- Holds the lower ends of two upright cell stacks behind a battery cabinet's front.
- Datum: x and y from the middle of the plan (y to the rear), z from the ground.
- Stacks: their end plates, 16 mm thick, face forward at y -92, z 118 to 134. Each is drawn on by two M6 bolts: x ±61 and ±119, z 125. The bolts' tips reach y -100.5. From z 134 up, the cells and their liner stand out further, to y -112.5, over the rail.
- Front panel: inner face at y -116.
- Sides: inner faces at x ±223.5. From about y -100 rearward and z 116 upward the right one is sunk to 220.5. Below z 100 both curve inward with R23.5.
- A floor channel's rim stands up to z 88.5 just behind the front panel.
- Load: the stacks weigh about 97 kg together. Allow 3 g for jolts in the van, half of it here: 97 x 9.81 x 3 / 2 = 1.4 kN.
- Dry inside. 10,000 a year.

The end plates stop 24 mm short of the front panel, so the rail is a Z section 24 mm deep: its foot lies on the panel, its crown meets the plates. Between crown and panel 21.5 mm stays free, room for the weld nuts and the bolts' tips. The four holes are 7 mm.

A jolt to the rear puts 1,430 / 4 = 357 N on each bolt, 15 mm from the web. If 30 mm of the 2.5 mm crown carries it (31 mm³), that is about 170 MPa. Mild deep-drawing sheet, good for 140, could bend; S355 holds.

The rail is 447 mm long, so both ends can be welded to the sides. Its right end is cut back by 3 mm over the rear 11 mm of its depth, where the side is sunk. The foot's lower corners are cut off by 11 mm, as square ones would run 2 mm into the curved lower edges. The foot ends at z 90, 1.5 mm above the channel's rim. A progressive die does all of this.

The model, in FreeCAD:

```python
"""Module rail. The corners of its flange clear the cabinet's round lower edges.
The origin lies at x 0, y -92, z 126 of the cabinet; here X runs to the right, Y down and Z to the rear."""

import FreeCAD as App
import Part
from FreeCAD import Vector

SQUARE_NUT_HOLE = 7
WIDTH = 450
DEPTH = 235
SHEET = 1.5
STRONG_SHEET = 2.5
Y_FRONT = -DEPTH / 2
Y_INSIDE = Y_FRONT + SHEET
RECESS_DEPTH = 3
PLATE_Z = 20
PLATE_BOLTS = [(-29, 1), (29, 1)]
MODULE_X = 90
MODULE_Y = -112
RAIL_L, RAIL_EDGE, RAIL_R, RAIL_STEP = WIDTH - 2 * SHEET, -6, 4, 11
RAIL_WEB = 16
RAIL_FLANGE = 20
RAIL_CORNER = 11
Y_RAIL = MODULE_Y + PLATE_Z


def z_rail(web, flange, right):
    """A Z section behind the front, for the module bolts. Its ends are welded to both sides; the right one is stepped for the recess."""
    bottom = Y_INSIDE - Y_RAIL
    back, front = web - STRONG_SHEET / 2, web + STRONG_SHEET / 2
    section = [
        (RAIL_EDGE, 0),
        (front, 0),
        (front, bottom + STRONG_SHEET),
        (web + flange, bottom + STRONG_SHEET),
        (web + flange, bottom),
        (back, bottom),
        (back, -STRONG_SHEET),
        (RAIL_EDGE, -STRONG_SHEET),
    ]
    points = [Vector(-RAIL_L / 2, y, z) for y, z in section]
    rail = Part.Face(Part.makePolygon(points + points[:1])).extrude(Vector(RAIL_L, 0, 0))

    # Inside and outside of the two bends
    for radius, corners in [
        (RAIL_R, [section[2], section[6]]),
        (RAIL_R + STRONG_SHEET, [section[1], section[5]]),
    ]:
        centres = [Vector(0, y, z) for y, z in corners]
        bends = [e for e in rail.Edges if any(e.CenterOfMass.isEqual(c, 0.001) for c in centres)]
        rail = rail.makeFillet(radius, bends)

    cuts = [
        Part.makeBox(
            2 * RECESS_DEPTH, 4 * web, RAIL_STEP,
            Vector(right * RAIL_L / 2 - RECESS_DEPTH, -2 * web, -RAIL_STEP),
        )
    ]
    for module_x in (-MODULE_X, MODULE_X):
        for x, y in PLATE_BOLTS:
            cuts.append(
                Part.makeCylinder(
                    SQUARE_NUT_HOLE / 2, 3 * STRONG_SHEET,
                    Vector(module_x + x, y, -2 * STRONG_SHEET),
                )
            )
    return rail.cut(cuts)


rail = z_rail(RAIL_WEB, RAIL_FLANGE, 1)
corners = [
    e for e in rail.Edges
    if abs(e.CenterOfMass.y - (RAIL_WEB + RAIL_FLANGE)) < 0.001
    and abs(abs(e.CenterOfMass.x) - RAIL_L / 2) < 0.001
]
result = rail.makeChamfer(RAIL_CORNER, corners)
Part.show(result)
```
